A portal of about 330 kg travels on two rails beside a stocking loader. This part joins its lower cross beam to the guides on one rail.

Datum: the rail's middle line, at the top of its guide blocks.
- Two blocks 320 mm apart, each 77.5 mm long, with four M5 holes 36 mm along and 32 mm across the rail, tapped 8 mm deep.
- The beam is 80 mm wide and crosses at right angles, midway between the blocks, 10 mm above them.
- Load on each side: 1.6 kN down, and 460 N m of tipping along the rail.
- At both ends of travel the part itself meets a rubber buffer, 40 mm across, whose axis lies 60 mm outboard and 2 mm above the datum.
- Twenty a year.

Tipping sets the length. With blocks 320 mm apart, 460 N m adds or takes off 1.4 kN at each block, on top of 0.8 kN of weight. The plate is 400 mm long, just enough to cover both blocks, and its ends meet the buffers.

The buffers set the width. They reach from 40 to 80 mm outboard, so the plate extends 80 mm to each side. That also gives the cross beam 160 mm of weld along each edge.

It is laser-cut from 10 mm S235, which fills the height under the beam. M5 x 16 screws then reach 6 mm into the blocks. The eight 5.5 mm holes lie 16 mm either side of the middle line, which leaves a strip between the screw heads for a gusset from the beam toward each block.

The part in CadQuery (millimetres):

```python
"""Portal shoe. Origin in the middle of its top face, 10 above the datum; the rail runs along y."""

import cadquery as cq

SIDES = (-1, 1)
CLEAR = {3: 3.4, 4: 4.5, 5: 5.5, 6: 6.6, 8: 9, 10: 11, 12: 13.5, 14: 15.5, 16: 17.5, 20: 22}
CORNER = 5
BLOCK_HOLES = [(a * 18, b * 16) for a in SIDES for b in SIDES]  # along and across the rail
GUIDE_PLATE = 10  # every plate that a block is screwed to
SHOE_LONG, SHOE_WIDE, SHOE_THICK = 400, 160, GUIDE_PLATE
SHOE_BLOCKS = (-160, 160)

shoe = (
    cq.Workplane("XY")
    .rect(SHOE_WIDE, SHOE_LONG)
    .extrude(-SHOE_THICK)
    .edges("|Z")
    .fillet(CORNER)
)
holes = (
    cq.Workplane("XY")
    .pushPoints([(b, y + a) for y in SHOE_BLOCKS for a, b in BLOCK_HOLES])
    .circle(CLEAR[5] / 2)
    .extrude(-SHOE_THICK)
)

result = shoe.cut(holes)
```
